Background: a band brake needs a fixed point on a press's frame that takes its reaction. Distances count from the frame's machined face, heights from the axis of the bore in it.

- Frame: cast iron, with a 16 H7 bore, 27 mm deep.
- Band: 22 mm wide, its middle 16.5 mm off the face. The lower end's inner face lies at -8 mm and is clamped there.
- The upper end starts at +24 mm and must be free to come down 15 mm.
- One vertical M8 bolt, put in from below, clamps the lower end and carries a 660 N spring above the upper one.
- The band must not rub on the frame.
- 200 a year; the part stays in for the machine's life.

It is a short turned stud in C45, 22 mm thick and 28 long, with a spigot pressed into the frame. The spigot is 24 mm long and 0.03 mm over 16, with a chamfered end to start it in the bore.

Two flats 16 mm apart are milled across the body. The band's lower end lies on the bottom one at -8 mm. The top one ends at +8, so the upper end can come down 16 mm. The first 4 mm stay round as a collar; the band begins 5.5 mm off the face and clears the frame.

An M8 thread crosses the post at 16.5 mm, in line with the band's middle. The bolt is screwed up through it, so one bolt both clamps the lower end and anchors the spring. The spring bends the spigot with 660 x 16.5 = 10.9 N m, only 27 MPa.

The part in CadQuery (millimetres):

```python
"""Brake post."""

import cadquery as cq

PRESS = {16: 0.03, 26: 0.055, 42: 0.065, 72: 0.08, 100: 0.09, 104: 0.09}  # on what is pressed into an H7 seat of that size
BROKEN, BEVEL, NOSE = 0.5, 1, 1.5  # edges of cut pieces
REAR_BOSS_Y = 256
BAND_Y = 272.5
POST_D = 22
POST_FLATS = 16
POST_SPIGOT_D = 16
POST_SPIGOT_L = 24
POST_L = 28
POST_COLLAR = 4
BRAKE_M = 8


def flatted_post(d, length, flats, collar):
    """A post with two flats beyond its collar, and a spigot that is pressed into the frame."""
    spigot = (POST_SPIGOT_D + PRESS[POST_SPIGOT_D]) / 2
    post = (
        cq.Workplane("XY")
        .polyline([
            (0, -POST_SPIGOT_L),
            (spigot - BROKEN, -POST_SPIGOT_L),
            (spigot, NOSE - POST_SPIGOT_L),
            (spigot, 0),
            (d / 2, 0),
            (d / 2, length - BEVEL),
            (d / 2 - BEVEL, length),
            (0, length),
        ])
        .close()
        .revolve(360, (0, 0, 0), (0, 1, 0))
    )
    beside_flats = (
        cq.Workplane("XZ", origin=(0, collar, 0))
        .pushPoints([(0, side * (flats + d) / 2) for side in (-1, 1)])
        .rect(2 * d, d)
        .extrude(-length)
    )
    return post.cut(beside_flats)


post = flatted_post(POST_D, POST_L, POST_FLATS, POST_COLLAR)

# M8: the bolt clamps the band's lower ear, and carries the spring
bolt_hole = (
    cq.Workplane("XY", origin=(0, BAND_Y - REAR_BOSS_Y, 0))
    .circle(BRAKE_M / 2)
    .extrude(POST_D, both=True)
)

result = post.cut(bolt_hole)
```
